In a toy piano each key throws a small hammer up against a steel rod. The hammer must fall back by itself.

Datum: the axis of a 3 mm steel shaft on which it swings; y to the rear, z up.

- Sits on the shaft in a gap 9.4 mm wide; neighbours are at least 13 mm apart. Fitted by hand after the shaft is in place.
- Rests on the flat top of its key at z = -11. The key ends at y = 30. It turns 5 degrees about y = -52, z = -24, lifting its rear.
- The rod is 3 mm thick. Its axis passes 26.5 mm from the shaft's, square to the rod, and slopes down 8 degrees to the rear.
- With the key held down, the hammer must hang clear of the rod.
- The floor is at z = -39.
- Thirty per piano, 600,000 a year.

At 600,000 a year this is one moulding, hub, heel, shank and head together. Acetal slides on steel without grease and is springy enough to snap on: the hub's mouth is 2.6 mm for the 3 mm shaft, and its bore 3.2 mm. The hub is 9 mm wide, so the gap keeps it in line.

The heel touches the key only 11.5 mm behind the shaft, while the head is 57 mm away. Five degrees of key therefore lift the hammer 26 degrees. It needs nearly 30 to strike, so a held key leaves it 3.7 mm short of the rod.

At rest the shank droops 21 degrees and bows over the key's end, so that the head hangs behind it, 10 mm above the floor.

The head is 17 mm across and 9 mm wide, which leaves at least 4 mm to its neighbour. It is a 3.5 mm rim round a 3 mm web, so no section is thick. All draft runs from the middle plane, where the mould parts.

The part in OpenSCAD (millimetres):

```openscad
// Hammer. Lies flat, with its origin on the shaft. The heel rests on the key's tail, and the head strikes with 2.5 g.
//
// The key lifts the head to 3.7 mm under its rod; it flies the rest of the way, and falls back.

$fn = 96;

DRAFT = 1;
KEY_Z = 405;
TAIL_W = 9;
SHAFT_BORE = 3.2;
SHAFT_Z = 416;
HAMMER_LENGTH = 57;
HAMMER_DROOP = 21;
HAMMER_T = 3;
SHANK_W = 5;
SHANK_BOW = [30, -6.5];
BOSS_D = 5.6;
MOUTH = 2.6;  // the open hub snaps onto the shaft with about 30 N
HEEL_AT = 11.5;
HEEL_R = 3;
HEAD_D = 17;
HEAD_W = 9;
HEAD_RIM = 3.5;
HEAD_AT = HAMMER_LENGTH * [cos(HAMMER_DROOP), -sin(HAMMER_DROOP)];

slope = tan(DRAFT);

// The centre of the circle through the origin, a and b.
function arc_centre(a, b) =
    [b.y * (a * a) - a.y * (b * b), a.x * (b * b) - b.x * (a * a)] / (2 * (a.x * b.y - a.y * b.x));

bow_centre = arc_centre(SHANK_BOW, HEAD_AT);
bow_r = norm(bow_centre);
bow_start = atan2(-bow_centre.y, -bow_centre.x);
bow_end = atan2(HEAD_AT.y - bow_centre.y, HEAD_AT.x - bow_centre.x);
bow_steps = 48;

// The arc from one angle to another, moved outwards from the centre of the shank's bow.
function beside(from, to, distance) = [
    for (i = [0 : bow_steps])
        let (a = from + (to - from) * i / bow_steps)
            bow_centre + (bow_r + distance) * [cos(a), sin(a)]
];

module shank() {
    linear_extrude(HAMMER_T, center = true)
        polygon(concat(
            beside(bow_start, bow_end, SHANK_W / 2),
            beside(bow_end, bow_start, -SHANK_W / 2)
        ));
}

heel = [HEEL_AT, KEY_Z + HEEL_R - SHAFT_Z];

module heel() {
    linear_extrude(HAMMER_T, center = true)
        hull()
            for (at = [heel / 3, heel])
                translate(at) circle(HEEL_R);
}

// the boss and the head are drafted both ways from the middle
boss_top = BOSS_D / 2 - TAIL_W / 2 * slope;

module boss() {
    rotate_extrude()
        polygon([
            [0, -TAIL_W / 2],
            [boss_top, -TAIL_W / 2],
            [BOSS_D / 2, 0],
            [boss_top, TAIL_W / 2],
            [0, TAIL_W / 2],
        ]);
}

head_top = HEAD_D / 2 - HEAD_W / 2 * slope;
bore = HEAD_D / 2 - HEAD_RIM;
bore_top = bore + (HEAD_W - HAMMER_T) / 2 * slope;

module head() {
    translate(HEAD_AT)
        rotate_extrude()
            polygon([
                [0, -HAMMER_T / 2],
                [bore, -HAMMER_T / 2],
                [bore_top, -HEAD_W / 2],
                [head_top, -HEAD_W / 2],
                [HEAD_D / 2, 0],
                [head_top, HEAD_W / 2],
                [bore_top, HEAD_W / 2],
                [bore, HAMMER_T / 2],
                [0, HAMMER_T / 2],
            ]);
}

module shaft() {
    cylinder(h = 2 * TAIL_W, d = SHAFT_BORE, center = true);
}

module opening() {
    linear_extrude(2 * TAIL_W, center = true)
        polygon([
            [0, MOUTH / 2],
            [-MOUTH / 2, MOUTH / 2],
            [-BOSS_D / 2 - 0.5, 0.8 * MOUTH],
            [-BOSS_D / 2 - 0.5, -0.8 * MOUTH],
            [-MOUTH / 2, -MOUTH / 2],
            [0, -MOUTH / 2],
        ]);
}

difference() {
    union() {
        shank();
        heel();
        boss();
        head();
    }
    shaft();
    opening();
}
```
